The prize inside a toy rock is a loose amber crystal that a child finds when the lid opens, one in each of 60,000 sets a year. It lies on the flat floor of a hollow 7.8 mm deep, with a circle 19 mm across free round its centre, and must not stand above the rim. A toy drill bit up to 7.4 mm across comes down with its axis 7.5 mm to the right of that centre and 9.6 mm toward the front, and should miss the crystal.

It should catch the light, so I choose clear polystyrene tinted amber, from a polished injection mould. Seven faceted lumps of different height and turn grow together into one cluster. Each narrows upward, so the piece draws from a plain two-plate mould parted at its flat base.

The tallest lump is 7.5 mm, which leaves 0.3 mm below the rim. The cluster stays within 9 mm of its centre and so fits the free circle. On the drill's side I keep the lumps small: the nearest is about 2.2 mm in radius and leaves the bit about 1.5 mm. That holds only while the crystal lies centred and in this one turn. On a bare floor nothing keeps it there, and the hollow runs on under the bit, so a crystal that slides 1.5 mm that way is struck. I therefore ask the designer of the rock's plate for a round stud on the hollow's floor, which enters the pocket in the crystal's base: 0.6 mm to the left of the free circle's centre, 1.5 mm high, 4.8 mm across at its foot and 3 mm at its top. The pocket has room for it all round. A child may put the crystal back in any turn, and it still drops over this stud and lies flat. It then reaches at most 8.1 mm from the stud's axis, and its far corners can shift outward by 0.4 mm. The bit's edge stays 8.9 mm from that axis, so about 0.4 mm is left at worst.

A solid lump this thick would cool slowly and sink. A faceted pocket, 2.4 mm deep, takes material out of the middle from below. The clear plastic shows it from above, as a few more facets. It lies beside the tallest lump, which is still about 5 mm thick at half its height. So the mould needs a wide gate near that lump and a long hold under pressure, and the first shots must be looked over for sinks and bubbles.

The crystal is only 16 mm long and loose, so a small child could choke on it. The set must be sold for three years and up, with the small-parts warning on the box.

The model, in FreeCAD:

```python
"""Amber sample."""

import math
import FreeCAD as App
import Part
from FreeCAD import Vector


def polar(r, angle, u=0, v=0):
    return u + r * math.cos(math.radians(angle)), v + r * math.sin(math.radians(angle))


def convex_solid(points):
    """The convex solid around the points."""
    faces = []
    count = len(points)
    for i in range(count):
        for j in range(i + 1, count):
            for k in range(j + 1, count):
                normal = (points[j] - points[i]).cross(points[k] - points[i])
                normal.normalize()
                heights = [(p - points[i]).dot(normal) for p in points]
                if min(heights) < -1e-6 and max(heights) > 1e-6:
                    continue
                flat = [n for n, h in enumerate(heights) if abs(h) <= 1e-6]
                # Each face is made once, from its first three points
                if flat[:3] != [i, j, k]:
                    continue
                corners = [points[n] for n in flat]
                centre = sum(corners, Vector()) * (1 / len(corners))
                u = corners[0] - centre
                v = normal.cross(u)
                corners.sort(key=lambda p: math.atan2((p - centre).dot(v), (p - centre).dot(u)))
                faces.append(Part.Face(Part.makePolygon(corners + corners[:1])))
    skin = Part.Compound(faces)
    skin.sewShape()
    solid = Part.Solid(skin.Shells[0])
    if solid.Volume < 0:
        solid.reverse()
    return solid


def stone(x, y, level, r, high, turn):
    """A faceted lump that narrows upward."""
    foot = [Vector(*polar(r * f, turn + a, x, y), level) for a, f in ((0, 1), (65, 0.9), (130, 1.05), (185, 0.85), (245, 1), (305, 0.9))]
    top = [Vector(*polar(r * 0.55, turn + a, x, y), level + high * f) for a, f in ((25, 0.8), (110, 1), (200, 0.75), (290, 0.9))]
    return convex_solid(foot + top)


stones = [stone(x, y, 0, r, high, turn) for x, y, r, high, turn in (
    (-3.5, 1.5, 3.6, 7.5, 0), (1, 3.4, 3.3, 6.4, 40), (4.6, 0, 3.4, 5.5, 75), (-0.6, -3, 3.3, 6, 15),
    (-5, -3, 2.9, 4.6, 50), (2.6, -4.6, 2.2, 3.2, 100), (-0.6, 0, 5.8, 5, 10))]
sample = stones[0].multiFuse(stones[1:]).removeSplitter()
# The pocket drops in any turn over the round stud on the hollow's floor
sample = sample.cut(stone(-0.6, 0, -0.2, 3.6, 2.6, 10)).removeSplitter()

result = sample
Part.show(result)
```
